This part carries a 100 W servo (0.95 N m peak) in line with the screw of a linear slide and houses the coupling between them. Measured from the bearing block's face along the screw axis: the block has a 42 H7 recess, filled to 1 mm below the face by a 37 mm disc whose screw heads stand 2 mm out, and M3 threads 6.5 mm deep at 21 mm to each side, 12 mm above and below the axis. A 29 mm coupling turns between 10 and 42 mm. The motor's face sits at 49 mm, with a 30 mm pilot and four M4 at 45° on a 46 mm circle. A key must reach the coupling's clamp screw from above, at 38 mm and 9 mm off the axis; a clear pane with four M2.5 screws on a 33 mm square closes that access. The machine bed is 28 mm below the axis. Yearly need: 1,500.

Alignment matters here more than strength, so the bracket is one block of 6061-T6, milled and anodised. A 41.97 mm spigot, 2 mm long, enters the block's recess, and a 30 H7 pilot in a 5 mm end wall takes the motor, held to 0.03 mm.

The 38 mm bore passes the disc and leaves 4.5 mm round the coupling. Outside, 51 × 52 mm holds both screw patterns and stays 2 mm above the bed.

A 29 mm square opening runs from 11 to 40 mm, so the key reaches the clamp screw. Its 3.5 mm corners leave 3 mm of metal beside the pane's threads, which stop above the motor's M4 holes.

The block screws go in from the motor's face. Their counterbores are 29.5 mm deep, so M3 × 25 screws reach 5.5 mm into the block.

CAD program (build123d, mm):

```python
"""Motor bracket. About the screw's axis; y = 0 is the face that lies on the bearing block."""

import math
from functools import cache
from build123d import *

PITCH = {2.5: 0.45, 3: 0.5, 4: 0.7, 5: 0.8}
CLEARANCE = {2.5: 2.9, 3: 3.4, 4: 4.5}
COUNTERBORE = {3: 6, 4: 7.5}
DRILL_POINT = 118
EDGE = 0.4
LEAD_IN = 0.4
CORNER = 0.8
AXIS_Z = 28
BLOCK_W = 51
BLOCK_H = 54
PILOT_D = 42
PILOT_L = 2
SPIGOT_D = PILOT_D - 0.03
BRACKET_L, BRACKET_H = 49, 2 * (BLOCK_H - AXIS_Z)
BRACKET_BORE, MOTOR_WALL = 38, 5
MOTOR_PILOT = 30
MOTOR_PCD = 46
MOTOR_THREAD = 8
BRACKET_SCREWS = [(sx * 21, sz * 12) for sx in (-1, 1) for sz in (-1, 1)]
BRACKET_GRIP = 19.5
OPENING, OPENING_R, OPENING_Y = 29, 3.5, -25.5
OPENING_FLOOR = round((BRACKET_BORE**2 - OPENING**2) ** 0.5 / 2 - 0.5, 1)
WINDOW_PITCH = 33
WINDOW_THREAD = 4.8


def across(y):
    """The plane across the travel at y. Its x and y are the slide's x and z, and it faces the motor."""
    return Plane.XZ.offset(-y)


def facing(point, way):
    """A place whose z points along way: the mouth of a hole, or the seat of a screw."""
    return Plane(origin=point, z_dir=way).location


def point_length(d):
    return d / 2 / math.tan(math.radians(DRILL_POINT / 2))


def drill_depth(size, thread):
    return thread + 2 * PITCH[size]


def turned(profile):
    """A solid about z from (radius, z) corners."""
    with BuildPart() as solid:
        with BuildSketch(Plane.XZ):
            Polygon(*profile, align=None)
        revolve(axis=Axis.Z)
    return solid.part


@cache
def tapped(size, thread):
    """A blind tapped hole below z = 0, with its core hole and drill point."""
    core, deep = (size - PITCH[size]) / 2, drill_depth(size, thread)
    return turned([(0, 0), (size / 2, 0), (size / 2, -thread), (core, -thread), (core, -deep), (0, -deep - point_length(2 * core))])


@cache
def seat(d, depth):
    """A flat-bottomed bore below z = 0, with a lead-in."""
    return turned([(0, 0), (d / 2 + LEAD_IN, 0), (d / 2, -LEAD_IN), (d / 2, -depth), (0, -depth)])


def on_circle(pcd):
    return [(sx * pcd / 8**0.5, sz * pcd / 8**0.5) for sx in (-1, 1) for sz in (-1, 1)]


def on_square(pitch):
    return [(sx * pitch / 2, sy * pitch / 2) for sx in (-1, 1) for sy in (-1, 1)]


with BuildPart() as bracket:
    with BuildSketch(across(0)):
        RectangleRounded(BLOCK_W, BRACKET_H, CORNER)
    extrude(amount=BRACKET_L)
    chamfer(bracket.edges().group_by(Axis.Y)[0] + bracket.edges().group_by(Axis.Y)[-1], EDGE)
    with BuildSketch(across(0)):
        Circle(SPIGOT_D / 2)
    extrude(amount=-PILOT_L)
    chamfer(bracket.edges().group_by(Axis.Y)[-1], EDGE)
    with Locations(facing((0, PILOT_L, 0), (0, 1, 0))):
        Cylinder(BRACKET_BORE / 2, PILOT_L + BRACKET_L - MOTOR_WALL, align=(Align.CENTER, Align.CENTER, Align.MAX), mode=Mode.SUBTRACT)
    with Locations(facing((0, -BRACKET_L, 0), (0, -1, 0))):  # 30 H7 pilot of a 40 mm servo flange
        add(seat(MOTOR_PILOT, MOTOR_WALL), mode=Mode.SUBTRACT)
    with Locations(*[facing((x, -BRACKET_L, z), (0, -1, 0)) for x, z in on_circle(MOTOR_PCD)]):
        add(tapped(4, MOTOR_THREAD), mode=Mode.SUBTRACT)
    with Locations(*[facing((x, -BRACKET_L, z), (0, -1, 0)) for x, z in BRACKET_SCREWS]):
        CounterBoreHole(CLEARANCE[3] / 2, COUNTERBORE[3] / 2, BRACKET_L - BRACKET_GRIP)
    with BuildSketch(Plane.XY.offset(OPENING_FLOOR)):
        with Locations((0, OPENING_Y)):
            RectangleRounded(OPENING, OPENING, OPENING_R)
    extrude(amount=BRACKET_H, mode=Mode.SUBTRACT)
    with Locations(*[(x, OPENING_Y + y, BRACKET_H / 2) for x, y in on_square(WINDOW_PITCH)]):
        add(tapped(2.5, WINDOW_THREAD), mode=Mode.SUBTRACT)

result = bracket.part
```
